A UAV carries part of its petrol behind the wing spar, and needs a tank there for at least 38 litres; 24 a year. Positions are aft of the nose, from the centreline and above ground.

The bay is free from 2,151 to 2,584 mm, with the hot side of a firewall close behind its rear end. Longerons limit it to ±233. Below, a header tank and valve need everything under 700. Above, the skin's inside is at about 1,045 in the middle but only ±165 wide at height 1,005. Two frames, at 2,322 and 2,456, carry the tank on rubber and can be cut to its shape. Fuel leaves downward at 2,276 through a 19 mm bore, and a 10 mm vent leaves the top at 2,188, both on the centreline. It sees 3.8 g.

Seamless and fuel-proof, in small numbers: that points to rotomoulding in HDPE, whose moulds are cheap at 24 a year. The fittings can then be spin-welded to the same plastic.

The tank is 403.5 x 446 x 283 mm with a 4 mm wall and holds about 43 litres. It keeps 10 mm off the spar's frame and the longerons for moulding scatter and swelling, and 20 mm off the bulkhead at the firewall for heat.

The upper edges are rounded by 160 mm. Square ones would come out through the skin, which is only ±165 wide at the tank's top. The lower edges have 30 mm and the ends 12 mm, so the plastic flows evenly.

At 3.8 g a full tank presses on its floor with about 8 kPa, so the floor is flat and rests on both frames. The drain's hole is 24 mm and the vent's 15 mm, to take the welded fittings' necks.

The model, in OpenSCAD:

```openscad
// Rear tank.

$fn = 192;

REAR_TANK = [2161, 2564.5, 223, 722, 1005, 30, 160];  // from, to, half width, bottom, top, corners below and above
TANK_WALL = 4;
TANK_END_R = 12;
FLOOR_PORT_X = 2276;
VENT_PORT_X = 2188;
FEED_BORE = 19;
VENT_BORE = 10;

eps = 1;

// A round bar along x with rounded ends. An angle of 180 leaves its upper half.
module rounded_bar(r, length, end_r, angle = 360) {
    rotate([0, 90, 0])
        rotate([0, 0, 90])
            rotate_extrude(angle = angle)
                hull() {
                    square([r - end_r, length]);
                    for (y = [end_r, length - end_r])
                        translate([r - end_r, y])
                            circle(end_r, $fn = 48);
                }
}

module tank_form(tank, wall = 0) {
    half = tank[2];
    bottom = tank[3];
    top = tank[4];
    low = tank[5];
    high = tank[6];
    length = tank[1] - tank[0] - 2 * wall;

    // The upper corners reach below the floor as full rounds, so only their upper halves count.
    hull()
        for (side = [-1, 1]) {
            translate([tank[0] + wall, side * (half - low), bottom + low])
                rounded_bar(low - wall, length, TANK_END_R - wall);
            translate([tank[0] + wall, side * (half - high), top - high])
                rounded_bar(high - wall, length, TANK_END_R - wall, angle = 180);
        }
}

// Where each fitting stands. The floor drains into the header tank.
// The rear tank breathes into the front one's top, so no open line leads below the fuel.
module tank_holes(tank) {
    translate([FLOOR_PORT_X, 0, tank[3] - eps])
        cylinder(d = FEED_BORE + 5, h = 2 * TANK_WALL + eps);
    translate([VENT_PORT_X, 0, tank[4] - 2 * TANK_WALL])
        cylinder(d = VENT_BORE + 5, h = 2 * TANK_WALL + eps);
}

difference() {
    tank_form(REAR_TANK);
    tank_form(REAR_TANK, TANK_WALL);
    tank_holes(REAR_TANK);
}
```
